Backbone of a powered prosthetic shin, under a sealed cover; 200 a year. Datum: socket adapter's axis, floor z 0, toe to -y, mm.

- Top, z 221: adapter, M5 at (±19, ±19). Cover plate, M3 at (±19.5, 0) and (0, 20), 3 mm dowels at (±23, -5). Wedge 6 x 10 at y 3, base z 216.3, under the load cell in the adapter, pushed from the front by an M3 screw.
- Ankle, y -9, z 54: bushes 17 (-x) and 14 (+x), 8 deep from x ±11.05. The foot's hub, 20 wide, swings 25° each way between them. At each end a flat on it, 12 from the axis, stops against the frame, on one of two pads 16 x 6 x 4.
- Drive pivots, y 24.7, z 134: bushes 14, 6 deep from x ±20.5. The motor, 43 across, reaches z 212 and swings 3°. Its leads come forward at z 200, between x -14 and 14.
- Battery ahead of y -4; its cradle takes M3 at y 1, z 111 and 190, both flanks.
- Angle sensor: M2 at y -18 and 0, z 54, +x flank.
- Cover: its rounded inside passes about (±29, 32) at z 134.

A step puts 2.2 kN on each ankle bush and 1.7 on each pivot. In an overload the drive's brake holds until each pivot bears 3.4.

One milled piece of 7075-T6 keeps the ankle and the drive pivots in line, because both pairs of seats are bored from the same side in one holding.

Beside the battery it is a U in plan, open to the rear. A 3 mm web, from y -3.5 to -0.5, parts battery and drive. Two 4.5 mm rails stand 44 mm apart, which leaves the motor 0.5 mm a side. Round the pivots the rails grow to 6 mm for the bushes, with 5.5 mm of wall behind the seats, bevelled down to 2.2 at the outer face. That wall is the tight spot: I estimate 210 MPa in a step against a yield of 503, and it needs a fatigue test. When the brake slips, twice the load makes that about 420. A wall of 4.1 mm, 0.8 at the outer face, would fit inside the cover as the brief places it, but has 19.2 mm² in place of 27.6: it would bear 300 in a step and 600 when the brake slips, and yield. The 5.5 mm wall, as drawn, touches that cover, so the frame does not fit the brief there yet: before it is made, I ask the cover's designer to move its inside out by 1.4 mm behind the pivots, from z 117 to 151.

Below, the frame narrows to 38.1 mm and forks round the hub. The fork's roof is the stop. Its pockets sink the pads by 3 of their 4 mm, so the hub squeezes 1 mm of rubber and then lands on metal. The deck is 7.5 mm thick and keeps 2.8 under the wedge. Windows in the web and 2.5 mm pockets in the rails save weight; the top window also lets the motor's leads through.

The part in FreeCAD (millimetres):

```python
"""Shank frame."""

import math
import FreeCAD as App
import Part
from FreeCAD import Vector

ANKLE_Y, ANKLE_Z = -9, 54  # the ankle's axis
FOOT_SLOPE = 12  # the foot plate rises toward the heel; foot sizes (u, w) run along and square to it, from the ankle's axis
LEVER = (32, -11.5)  # from the ankle's axis to the pin where the drive meets the foot
DRIVE_Y = ANKLE_Y + LEVER[0] * math.cos(math.radians(FOOT_SLOPE)) - LEVER[1] * math.sin(math.radians(FOOT_SLOPE))
LEAD_IN = 0.4
FLANGE_BOLT = 19
CELL_H = 3.8
CELL_SUNK = 3.6
CELL_Y = 3  # the load cell over the wedge lies on the neutral line of adapter and deck, where a moment on heel or toe hardly opens or shuts the gap
WEDGE = (6, 10, 4.5)
WEDGE_SLOT = (6.2, 20, 2)
BRACKET_W = 20
HUB_R = 12
PAD_POCKET = (18, 8)
PAD_SUNK = 3
PAD_AT = (-12, 10)
SHAFT_D = 12
SHAFT_HEAD = 15
PIN_D = 12
SHAFT_SEAT, PIN_SEAT = {-1: SHAFT_HEAD + 2, 1: SHAFT_D + 2}, PIN_D + 2  # the bushes' seats are H7; the ankle's one at -x is the larger
BUSH_FLANGE, END_PLAY = 1, 0.05  # on each side of the foot's hub and of the drive
BEARING_Z = 126
BEARING_W = 8
PIVOT_Z = BEARING_Z + BEARING_W
DECK_Z = 221
DECK_T = 7.5
DECK_HALF = 25
FRAME_HALF, RAIL_T, LEG_HALF, FORK_HALF, WEB_Y, WEB_T = 26.5, 4.5, 19.05, BRACKET_W / 2 + BUSH_FLANGE + END_PLAY, -3.5, 3
ROOF_Z, WAIST_Z = ANKLE_Z + HUB_R, (80, 103)
UNDER_DECK, INNER_HALF = DECK_Z - DECK_T, FRAME_HALF - RAIL_T
SEAT_T, SEAT_Z = 6, [PIVOT_Z + up for up in (-17, -13, 13, 17)]  # the rails are thicker round the pivots
SEAT_BACK, SEAT_BEVEL = 37.4, 3.5  # behind the pivots their outer edges are bevelled, clear of the cover, which is to lie 1.4 further out there
SEAT_HALF = FRAME_HALF - SEAT_T
FRAME_SIDE = [(-DECK_HALF, DECK_Z), (-DECK_HALF, UNDER_DECK), (WEB_Y, 201, 8), (WEB_Y, 108, 20), (-31, 74, 3), (-31, ROOF_Z, 2), (ANKLE_Y - HUB_R, 63, 8),
              (ANKLE_Y - HUB_R, ANKLE_Z - HUB_R, 11.9), (ANKLE_Y + HUB_R, ANKLE_Z - HUB_R, 11.9), (ANKLE_Y + HUB_R, 62, 8), (7, ROOF_Z, 3), (7, 78, 12),
              (42.05, PIVOT_Z, 20), (21, PIVOT_Z + 25, 20), (21, 200, 20), (DECK_HALF, UNDER_DECK), (DECK_HALF, DECK_Z)]
FRAME_FRONT = [(LEG_HALF, ANKLE_Z - HUB_R - 1), (LEG_HALF, WAIST_Z[0], 20), (FRAME_HALF, WAIST_Z[1], 20), (FRAME_HALF, DECK_Z + 1)]
CHANNEL = [(LEG_HALF - RAIL_T, 74, 5.5), (LEG_HALF - RAIL_T, WAIST_Z[0] + 1, 6), (INNER_HALF, WAIST_Z[1] + 1, 16),
           *[(x, z, 8) for x, z in zip((INNER_HALF, SEAT_HALF, SEAT_HALF, INNER_HALF), SEAT_Z)], (INNER_HALF, UNDER_DECK, 5.5)]
DRIVE_ROOM = [*CHANNEL[:-1], (INNER_HALF, UNDER_DECK, 4)]  # behind the web its upper corners are tighter, clear of the motor's rotor
FORK = [(FORK_HALF, ANKLE_Z - HUB_R - 6), (FORK_HALF, ROOF_Z, 0.5)]
WINDOWS = [[(12, 84, 5.5), (15, 112, 5.5)], [(15, 120, 5.5), (15, 146, 5.5)], [(15, 154, 5.5), (15, 174, 5.5)], [(15, 186, 5.5), (15, 206, 5.5)]]
RAIL_POCKETS, POCKET_DEEP = [[(1, 146, 3.5), (20, 146, 3.5), (16, 156, 3.5), (16, 182, 3.5), (1, 182, 3.5)], [(1, 198, 3.5), (16, 198, 3.5), (18, 209, 3.5), (-5, 209, 3.5)]], 2.5
CRADLE_SCREWS, SENSOR_SCREW, SENSOR_THREAD = [(1, 111), (1, 190)], 9, 5.5
TOP_SCREWS, TOP_THREAD, DOWELS = [(-19.5, 0), (19.5, 0), (0, 20)], 6, [(-23, -5), (23, -5)]
DECK_WINDOWS, DECK_WINDOW_D = [(10, -10)], 10
WEDGE_Z = DECK_Z + CELL_SUNK - CELL_H - WEDGE[2]


def rounded(corners, plane):
    """A face through corners (a, b), or (a, b, radius) where they are rounded."""
    points, ends = [Vector(c[0], c[1], 0) for c in corners], []
    for k, (corner, at) in enumerate(zip(corners, points)):
        back, on = (points[k - 1] - at).normalize(), (points[(k + 1) % len(points)] - at).normalize()
        radius, half = sum(corner[2:]), back.getAngle(on) / 2
        crown = at + (back + on).normalize() * (radius * (1 / math.sin(half) - 1)) if radius else at
        ends.append((at + back * (radius / math.tan(half)), crown, at + on * (radius / math.tan(half))))
    edges = []
    for (start, crown, end), following in zip(ends, ends[1:] + ends[:1]):
        if (end - start).Length > 1e-6:
            edges.append(Part.Arc(start, crown, end).toShape())
        if (following[0] - end).Length > 1e-6:
            edges.append(Part.LineSegment(end, following[0]).toShape())
    face = Part.Face(Part.Wire(edges))
    face.Placement = plane
    return face


def both_sides(right):
    """The corners of a symmetric outline, from those of its right half."""
    return right + [(-a, *rest) for a, *rest in right[::-1]]


def across(y):
    """The plane across the leg at y, with x and z as its axes; it faces the toe."""
    return App.Placement(Vector(0, y, 0), App.Rotation(Vector(1, 0, 0), 90))


def along(x):
    """The plane along the leg at x, with y and z as its axes."""
    return App.Placement(Vector(x, 0, 0), App.Rotation(Vector(1, 1, 1), 120))


def flange_bolts():
    return [(x, y) for x in (-FLANGE_BOLT, FLANGE_BOLT) for y in (-FLANGE_BOLT, FLANGE_BOLT)]


def wedge_slot():
    wide, long, radius = WEDGE_SLOT
    return rounded(both_sides([(wide / 2, CELL_Y - long / 2, radius), (wide / 2, CELL_Y + long / 2, radius)]),
                   App.Placement(Vector(0, 0, WEDGE_Z), App.Rotation()))


def pad_pocket(y):
    """The outline of a pad's pocket in the fork's roof, its middle at y."""
    r = PAD_POCKET[1] / 2
    a = PAD_POCKET[0] / 2 - r
    return Part.Face(Part.Wire([
        Part.LineSegment(Vector(-a, y - r, ROOF_Z), Vector(a, y - r, ROOF_Z)).toShape(),
        Part.Arc(Vector(a, y - r, ROOF_Z), Vector(a + r, y, ROOF_Z), Vector(a, y + r, ROOF_Z)).toShape(),
        Part.LineSegment(Vector(a, y + r, ROOF_Z), Vector(-a, y + r, ROOF_Z)).toShape(),
        Part.Arc(Vector(-a, y + r, ROOF_Z), Vector(-a - r, y, ROOF_Z), Vector(-a, y - r, ROOF_Z)).toShape(),
    ]))


frame = rounded(FRAME_SIDE, along(-FRAME_HALF)).extrude(Vector(2 * FRAME_HALF, 0, 0))
frame = frame.common(rounded(both_sides(FRAME_FRONT), across(-60)).extrude(Vector(0, 120, 0)))

cuts = [
    rounded(both_sides(DRIVE_ROOM), across(WEB_Y + WEB_T)).extrude(Vector(0, 50, 0)),
    rounded(both_sides(CHANNEL), across(WEB_Y)).extrude(Vector(0, -50, 0)),
]
for opening in (FORK, *WINDOWS):
    cuts.append(rounded(both_sides(opening), across(-50)).extrude(Vector(0, 100, 0)))
for side in (-1, 1):
    outward, inward = Vector(side, 0, 0), Vector(-side, 0, 0)
    for pocket in RAIL_POCKETS:
        cuts.append(rounded(pocket, along(side * FRAME_HALF)).extrude(inward * POCKET_DEEP))
    x, y, z = side * FRAME_HALF, SEAT_BACK, SEAT_Z[0]
    bevel = Part.makePolygon([Vector(x + SEAT_BEVEL, y, z), Vector(x, y + SEAT_BEVEL, z), Vector(x - SEAT_BEVEL, y, z),
                              Vector(x, y - SEAT_BEVEL, z), Vector(x + SEAT_BEVEL, y, z)])
    cuts.append(Part.Face(bevel).extrude(Vector(0, 0, SEAT_Z[-1] - SEAT_Z[0])))
    for radius, depth, at in (
        (SHAFT_SEAT[side] / 2, LEG_HALF - FORK_HALF, Vector(side * FORK_HALF, ANKLE_Y, ANKLE_Z)),  # seats of the bushes, H7
        (PIN_SEAT / 2, SEAT_T, Vector(side * SEAT_HALF, DRIVE_Y, PIVOT_Z)),
    ):
        cuts.append(Part.makeCylinder(radius, depth, at, outward))
        cuts.append(Part.makeCone(radius + LEAD_IN, radius, LEAD_IN, at, outward))
    for y, z in CRADLE_SCREWS:
        cuts.append(Part.makeCylinder(1.5, RAIL_T, Vector(side * FRAME_HALF, y, z), inward))
for way in (-1, 1):
    cuts.append(Part.makeCylinder(1, SENSOR_THREAD, Vector(LEG_HALF, ANKLE_Y + way * SENSOR_SCREW, ANKLE_Z), Vector(-1, 0, 0)))
for at in PAD_AT:
    cuts.append(pad_pocket(ANKLE_Y + at).extrude(Vector(0, 0, PAD_SUNK)))
for places, radius, depth in (
    (flange_bolts(), 2.5, DECK_T + 3),
    (TOP_SCREWS + DOWELS, 1.5, TOP_THREAD),
    (both_sides(DECK_WINDOWS), DECK_WINDOW_D / 2, DECK_T),
):
    for x, y in places:
        cuts.append(Part.makeCylinder(radius, depth, Vector(x, y, DECK_Z), Vector(0, 0, -1)))
cuts.append(wedge_slot().extrude(Vector(0, 0, DECK_T)))
cuts.append(Part.makeCylinder(1.5, DECK_HALF, Vector(0, -DECK_HALF, WEDGE_Z + 2), Vector(0, 1, 0)))

for tool in cuts:
    frame = frame.cut(tool)

result = frame.removeSplitter()
Part.show(result)
```
